An adjusting arm 20 mm thick sits on two flats at the end of a fixed shaft 75 mm across, and this plate keeps it from working off. The arm's eye is 75.6 mm across, or 52.5 mm over the flats, in a boss of 140 mm; the shaft's end lies 0.5 mm inside the arm's outer face and has a central M16 thread. The arm's pull of about 6 kN acts square to the shaft, so the plate sees only the bolt and small side forces, in a wet plant. One goes on each machine, 60 a year.

The plate has to be wider than the eye, so that it bears on the arm and not just on the shaft. At 90 mm it overlaps the round part of the eye by 7 mm all round, and the flats by much more, while staying well inside the 140 mm boss.

Because the shaft stops 0.5 mm short, the bolt's force goes into the arm and clamps it against its shoulder. If someone overtightens the bolt, the plate can dish by only that 0.5 mm before it rests on the shaft's end.

It is 10 mm S235 with one 17.5 mm hole for the M16 bolt. Being round, it has no right way to be fitted and no corners to catch a sleeve. It is laser cut in one pass and painted.

CAD program (FreeCAD, mm):

```python
"""End plate."""

import FreeCAD as App
import Part
from FreeCAD import Vector

PLATE = 10
CLEAR = {4: 4.2, 5: 5.5, 6: 6.6, 8: 9, 10: 11, 12: 13.5, 16: 17.5, 20: 22}
d = 90
bore = CLEAR[16]
t = PLATE

plate = Part.makeCylinder(d / 2, t)
result = plate.cut(Part.makeCylinder(bore / 2, t))
Part.show(result)
```
